- Right half of a toy's gearbox; holds gear pins, motor and one end of the leg axle. 200,000 a year
- Datum: leg axle at the mid-plane, where the halves meet; places as (y rearward, z up), mm
- Gear pins, 1.5 across, at (-5.6, 15.5), (-7.9, 6.3) and (0.5, 9.5); their right ends lie 7.4, 5.2 and 10.1 from the mid-plane
- The pins enter the other half over the last 2.9 of closing
- Gears on this side: the crown wheel on the first pin, 14.2 across, reaches 3.9 from the mid-plane; the second wheel on the second pin, 14.6 across, reaches 1.2
- Motor: can 20 across, 15 over its flats, 25 long; front face at (6.0, 11.5), axis sloping 19° down to the rear; it gets warm
- Axle bush: 6.9 across, from 17.6 outward
- Three 2 mm tapping screws from the left, at (4.6, 19.7), (-16.4, 12.6) and (12.4, -1.6)
- Body: notch of 9.4 radius on the axle; in the lower half its sides run straight up to the seam, which falls from (-9, 10.5) to (0, 6.4)
- A window in the body's side shows two swellings of the case, at (12.4, 9.3) and (18.6, 6.6)
- Battery bay below: roof at z -4.1, out to 11.8 from the mid-plane
- Up to about 18 N on the third pin; grease inside, hair and dust outside

All shafts but the motor's run across the body, so the case splits at the mid-plane and every bearing feature draws along the axle. It is moulded in ABS with 1 mm walls, a 1.1 mm outer face and 0.8° of draft. A solid filler at the drum's upper front would be up to 4 mm thick, so it would sink and hold up the moulding cycle. A pocket 12 mm deep from its outer end leaves walls of 1 to 1.3 mm. Its mouth shows beside the drum, but it is closed toward the gears. The inner 6 mm of the pocket pass the third pin's room as a slot only 0.4 to 1.2 mm wide, so the mould forms them with a blade that can be replaced. Under the pocket, round the second pin's hole, up to about 3 mm of plastic stays. It can still sink there, out of sight, and cools in a little over half the time that 4 mm takes.

The gear pins sit in blind holes 1.49 mm across. The slight grip holds them upright while gears and motor are stacked on this half. Two dowels, 1.6 mm across and 3.4 mm long, are moulded on the joint face. They enter the other half before any pin does, so the pins meet their holes in line.

The bush turns in a 7.1 mm seat at the end of a drum that fills the body's notch. The three screws bite in pilot holes here, so the case closes from one side.

The motor lies in a cradle shaped to its flats, which stops it turning. A notch over the upper flat lets heat out.

The part in FreeCAD (millimetres):

```python
"""Gearbox right. x and y are the brief's y and z; z runs along the axle from the mid-plane.
The half is drawn toward +z and mirrored at the end, so that it lies at -z, on the right."""

import math
import FreeCAD as App
import Part
from FreeCAD import Vector

DRAFT = 1
SEAM = 0.1  # play between mouldings
NECK_Y = -22.3
RIM = [(NECK_Y, 15.6), (-17, 15.2), (-9, 10.5), (0, 6.4), (66, -17.6)]  # y, z of the seam between the body's halves
MODULE = 0.5
PINION_TEETH = 10
SECOND_TEETH = 28
THIRD_TEETH = 26
LAST_PINION_TEETH = 9
OUTPUT_TEETH = 29
MOTOR_TILT, THIRD_BEARING, SECOND_BEARING, CROWN_BEARING = 19, 87, 201, 76


def polar(origin, length, angle):
    return origin[0] + length * math.cos(math.radians(angle)), origin[1] + length * math.sin(math.radians(angle))


AXLE = (0, 0)
SHAFT_3 = polar(AXLE, MODULE * (LAST_PINION_TEETH + OUTPUT_TEETH) / 2, THIRD_BEARING)
SHAFT_2 = polar(SHAFT_3, MODULE * (PINION_TEETH + THIRD_TEETH) / 2, SECOND_BEARING)
SHAFT_1 = polar(SHAFT_2, MODULE * (PINION_TEETH + SECOND_TEETH) / 2, CROWN_BEARING)
MOTOR_REACH = 12.3  # from the crown's shaft to the motor's face
MOTOR_FACE = polar(SHAFT_1, MOTOR_REACH, -MOTOR_TILT)
MOTOR_D = 20
MOTOR_FLATS = 15
MOTOR_LONG = 25
MOTOR_BOSS = (6, 10)
CROWN_BACK = -3.9
SECOND_GEAR = (-1.2, 1.3)
END_FLOAT = 0.15
PIN_BOSS_FROM = 5.3
PIN_D = 1.5
PIN_TIGHT = 0.01
PIN_BOSS_D = 3.6
THRUST_D = 2.8
LEAD_IN = 0.3
PINS = [(SHAFT_1, -7.4, 12), (SHAFT_2, -5.2, 20), (SHAFT_3, -10.1, 28)]  # shaft, from, length
SEAT_D = 7.1
SEAT_X = 17.6
CASE_WALL, CASE_ROOF, CASE_DRAFT, DRUM_R, DRUM_X = 1, 1.1, 0.8, 9.3, 22.5
CASE_ROOMS = [(SHAFT_1, 7.4, 4.4), (SHAFT_2, 7.7, 1.9), (SHAFT_3, 7.25, 12.6), (AXLE, DRUM_R - CASE_WALL + 0.27, DRUM_X - CASE_ROOF)]
CASE_LUMPS = [((12.4, 9.3), 3.2), ((18.6, 6.6), 2.8)]  # place and radius of the hollow swellings that show in the body's window
LUMP_X, FILLER_X, CRADLE_OPEN, CRADLE_BACK = 15.4, 19.6, 17.2, (-5.6, 2.4)
FILLER_POCKET = 12  # depth from the filler's outer end
CASE_SCREWS = [((4.6, 19.7), 2.6, 8), ((-16.4, 12.6), 2.6, 8), ((12.4, -1.6), 10.4, 16)]  # place, depth of the head's seat, length
CASE_DOWELS, DOWEL_D, DOWEL_LONG = [(11.2, 20.2), (-17.9, 6.3)], 1.6, 3.4  # they enter before any gear pin
CRADLE_VENT, VENT_X = (6.6, 15), 5.2  # from and to along the motor
CASE_FLOOR = -2.9
CELL_X = 5.4
BAY_R = 5.4
BAY_WALL = 1
PILOT_D = 1.6
BOSS_D = 4.4


def outline(points, z, grow):
    """A closed wire at height z, grown outward."""
    corners = [Vector(x, y, z) for x, y in points]
    turn = math.copysign(1, sum(a.cross(b).z for a, b in zip(corners, corners[1:] + corners[:1])))
    normals = [(b - a).cross(Vector(0, 0, turn)).normalize() for a, b in zip(corners, corners[1:] + corners[:1])]
    corners = [c + (normals[k - 1] + normals[k]) * (grow / (1 + normals[k - 1].dot(normals[k]))) for k, c in enumerate(corners)]
    return Part.makePolygon(corners + corners[:1])


def prism(points, z0, z1, grow=0.0, draft=DRAFT, at=None):
    """An outline drawn from z0 to z1; it has its size at z = at (z0 if not given) and narrows toward z1."""
    slope = math.tan(math.radians(draft)) * math.copysign(1, z1 - z0)
    return Part.makeLoft([outline(points, z, grow - slope * (z - (z0 if at is None else at))) for z in (z0, z1)], True, True)


def oblong(x0, x1, y0, y1):
    return [(x0, y0), (x1, y0), (x1, y1), (x0, y1)]


def post(at, d, z0, z1, draft=DRAFT):
    """A round post or hole, d across at z0, that narrows toward z1."""
    high = abs(z1 - z0)
    if draft:
        shape = Part.makeCone(d / 2, d / 2 - high * math.tan(math.radians(draft)), high)
    else:
        shape = Part.makeCylinder(d / 2, high)
    turn = App.Rotation(Vector(0, 0, 1), math.degrees(math.atan2(0.8, 0.6)))
    if z1 < z0:
        turn = turn * App.Rotation(Vector(1, 0, 0), 180)
    shape.Placement = App.Placement(Vector(at[0], at[1], z0), turn)
    return shape


def turned(points):
    """A solid of revolution about z from its half section: place along the axis, radius."""
    corners = [Vector(r * 0.6, r * 0.8, along) for along, r in points]
    return Part.Face(Part.makePolygon(corners + corners[:1])).revolve(Vector(0, 0, 0), Vector(0, 0, 1), 360)


def along_motor(shape):
    """From the motor's face, x toward its brush cap."""
    place = App.Placement(Vector(MOTOR_FACE[0], MOTOR_FACE[1], 0), App.Rotation(Vector(0, 0, 1), -MOTOR_TILT))
    return shape.transformed(place.toMatrix())


def motor_round(radius, x, length):
    """A cylinder on the motor's axis, from x."""
    shape = Part.makeCylinder(radius, length)
    shape.Placement = App.Placement(Vector(x, 0, 0), App.Rotation(Vector(0, 1, 0), 90))
    return shape


def case_room(at, radius, reach, grow, low=-1):
    return post(at, 2 * (radius + grow), low, reach + grow * CASE_ROOF / CASE_WALL, CASE_DRAFT)


def case_lump(at, size, top, low):
    """A swelling with a domed top that runs smoothly into its side."""
    foot, start, end = Vector(size + 0.25, 0, low), Vector(size, 0, top - size), Vector(0.2, 0, top)
    tangent = (start - foot).normalize()
    chord = (end - start).normalize()
    middle = start + (tangent + chord) * ((end - start).Length / 2 / (1 + tangent.dot(chord)))
    side = Part.makePolygon([end, Vector(0, 0, top), Vector(0, 0, low), foot, start])
    face = Part.Face(Part.Wire(side.Edges + [Part.Arc(start, middle, end).toShape()]))
    return face.revolve(Vector(0, 0, 0), Vector(0, 0, 1), 360).translated(Vector(at[0], at[1], 0))


def case_shape(grow):
    """The rooms of one half of the gearbox, grown by a wall or part of one."""
    low, flat, r = (0 if grow >= CASE_WALL else -1), MOTOR_FLATS / 2 + SEAM + grow, MOTOR_D / 2 + SEAM / 2 + grow
    rooms = [case_room(*room, grow, low) for room in CASE_ROOMS]
    cradle = motor_round(r, -5, 40).common(prism(oblong(-SEAM - grow, MOTOR_LONG + SEAM + grow, -flat, flat), low, 15, draft=CASE_DRAFT, at=0))
    rooms += [case_lump(at, radius + grow, LUMP_X + grow, low) for at, radius in CASE_LUMPS]
    return along_motor(cradle).multiFuse(rooms).removeSplitter()


def case_openings():
    """Where the gearbox stands open: over the battery bay, and round the motor's brush cap."""
    over_bay = prism(oblong(-10, 10, -20, CASE_FLOOR), -1, CELL_X + BAY_R + BAY_WALL + 0.6, at=0)
    return [over_bay, along_motor(motor_round(MOTOR_BOSS[1] / 2 + 0.3, MOTOR_LONG - 1, 5))]


def cradle_vent():
    """A notch that bares the motor's upper flat, to let its heat out."""
    return along_motor(prism(oblong(*CRADLE_VENT, MOTOR_FLATS / 2 - 1, MOTOR_FLATS / 2 + 2), -1, VENT_X))


def pin_hole(at, d, mouth, depth):
    """A hole with a lead-in."""
    r = d / 2
    hole = turned([(mouth - 0.1, 0), (mouth - 0.1, r + LEAD_IN + 0.1), (mouth + LEAD_IN, r), (depth, r), (depth, 0)])
    return hole.translated(Vector(at[0], at[1], 0))


ends = (-CROWN_BACK, -SECOND_GEAR[0], PIN_BOSS_FROM)
depths = [-start for _, start, _ in PINS]

filler = [(-DRUM_R + 0.1, 0.5), (-DRUM_R + 0.1, RIM[2][1] - 0.1), (-3, 7.6)]  # fills the corner of the lower body's notch
# A pocket cores the filler; the walls of the rooms stay whole, as only the filler is cut
pocket = prism(filler, FILLER_X + 1, FILLER_X - FILLER_POCKET, grow=-CASE_WALL, draft=CASE_DRAFT, at=FILLER_X)
solids = [prism(filler, 0, FILLER_X, draft=CASE_DRAFT, at=17).cut(pocket)]
solids += [post(at, PIN_BOSS_D, depth + 0.8, 0.5, -CASE_DRAFT) for (at, _, _), depth in zip(PINS, depths)]
# Screw bosses; the upper two stand on lugs
for at, seat, long in CASE_SCREWS:
    high = long - seat + 1.4
    solids.append(post(at, BOSS_D, high, 0, -CASE_DRAFT))
    if at[1] > 0:
        way = math.degrees(math.atan2(SHAFT_1[1] - 2 - at[1], SHAFT_1[0] - at[0]))
        solids.append(prism([polar(at, 1.6, way + 90), polar(at, 5, way + 25), polar(at, 5, way - 25), polar(at, 1.6, way - 90)], 0, min(high, 2.6) - 0.1))
solids += [post(at, DOWEL_D + 2, 2, 0, -CASE_DRAFT) for at in CASE_DOWELS]
part = case_shape(CASE_WALL).multiFuse(solids).removeSplitter()

# Rooms, and the openings round the motor
part = part.cut(case_shape(0))
openings = [along_motor(motor_round(MOTOR_BOSS[0] / 2 + 0.2, -4, 5))]
openings += [along_motor(prism(oblong(CRADLE_OPEN, 32, y0, y1), 15, -1)) for y0, y1 in ((CRADLE_BACK[1], 15), (-15, CRADLE_BACK[0]))]
openings += [*case_openings(), cradle_vent()]
for opening in openings:
    part = part.cut(opening)

# A thrust face round each gear pin; the pins are tight in the right half
for (at, _, _), end, depth in zip(PINS, ends, depths):
    if at == SHAFT_3:
        boss = post(at, PIN_BOSS_D - 0.1, end + END_FLOAT, DRUM_X, -0.6).common(case_shape(CASE_WALL / 2))
    else:
        boss = post(at, THRUST_D, end + END_FLOAT, end + 1, 0)
    part = part.fuse(boss).cut(pin_hole(at, PIN_D - PIN_TIGHT, end + END_FLOAT, depth))

# Dowels on the right half
r = DOWEL_D / 2
dowel = turned([(0, 0), (0, r), (0.5 - DOWEL_LONG, r - 0.03), (-DOWEL_LONG, r - 0.4), (-DOWEL_LONG, 0)])
for x, y in CASE_DOWELS:
    part = part.fuse(dowel.translated(Vector(x, y, 0)))

# Seat of the axle's bush, and screw holes
part = part.fuse(post(AXLE, SEAT_D + 2.2, SEAT_X, DRUM_X - 0.5, -DRAFT))
part = part.cut(turned([(SEAT_X - 0.1, 0), (SEAT_X - 0.1, SEAT_D / 2 + 0.3), (SEAT_X + 0.2, SEAT_D / 2), (DRUM_X - 0.3, SEAT_D / 2 + 0.06), (DRUM_X + 0.1, SEAT_D / 2 + 0.45), (DRUM_X + 0.1, 0)]))
for at, seat, long in CASE_SCREWS:
    part = part.cut(post(at, PILOT_D + 0.06, -1, long - seat + 0.6, 0.6))

result = part.removeSplitter().mirror(Vector(0, 0, 0), Vector(0, 0, 1))
Part.show(result)
```
